We need the cushion for the end stop of a robot's turning axis. A steel slider, 40 mm wide, 90 long and 13.5 high, runs in a milled slot 40.5 wide, 210 long and 14 deep, with 6 mm corner radii. A steel cover closes the slot over both ends. One cushion sits at each end of the slot.

The slider must come to rest between 46 and 50 mm from the slot's middle, either way. When the drive stalls against the stop, the slider presses with 24 kN. That is a rare event, and the cushion may be replaced after a crash. Expect grease, dust and some water. Two per robot, 800 a year.

With no cushion the slider would travel (210 − 90) / 2 = 60 mm. A pad 13 mm long brings that to 47 at first touch, 1 mm inside the permitted band; the squeeze under load comes on top.

24 kN on a pad face of 40 × 12 mm is 50 MPa, far more than free rubber carries. So the pad fills the slot's end from wall to wall, with the same 6 mm corners, and the iron base, the steel slider and the steel cover round it have to do the holding. It is 12 mm high in a 14 mm slot. That leaves room to bulge for about 13 × (1 − 12/14) = 1.9 mm of squeeze before the pocket is full and the stop turns hard. Some rubber may then creep into the gaps at the slider, which is acceptable in a replaceable part.

The stalled slider's place sets the pad's length. The squeeze carries the slider on to 47 + 1.9 = 48.9 mm, 1.1 short of the limit, and a pad cut 0.5 mm short still stops it at 47.5 + 1.8 = 49.3. A pad 12 mm long would be touched at 48, in the middle of the band, but its pocket would be full only at 48 + 1.7 = 49.7, and creep or a cut 0.5 mm short would take the slider past 50.

The cover is not strong enough yet. Once the pocket is full, 24 kN on the slider's face of 40 × 13.5 mm is 44 MPa, and the pad lifts the cover with about 40 × 11 × 44 = 19 000 N, 24 mm beyond its last two screws. The cover is 10 mm thick and 78 wide, 60 between and beside the screw holes: 19 000 × 24 / (60 × 10² / 6) is about 460 MPa, and its S235 steel yields at 235. It would bend up, let the rubber out and the slider past 50. So we ask the cover's designer to have it cut from quenched and tempered 42CrMo4, which at this thickness yields above 700 MPa; its shape can stay. The model below has only the pad.

NBR stands the grease. The outline is flat and one thickness throughout, so a steel-rule die cuts it from 12 mm strip; 800 a year would not pay for a mould.

The model, in CadQuery:

```python
"""Stop pad. Fills one end of the slot."""

import cadquery as cq

STOP_SLOT = (40.5, 210, 14)
STOP_CORNER = 6
STOP_PAD_T = 12
STOP_PAD_LEN = 13  # along the slot: the slider touches at 47 from the middle, and stalls at 48.9

half, end = STOP_SLOT[0] / 2, STOP_SLOT[1] / 2
pad = (
    cq.Workplane("XY")
    .center(0, end - STOP_PAD_LEN / 2)
    .rect(2 * half, STOP_PAD_LEN)
    .extrude(STOP_PAD_T)
    .edges("|Z and >Y")
    .fillet(STOP_CORNER)
)

result = pad
```
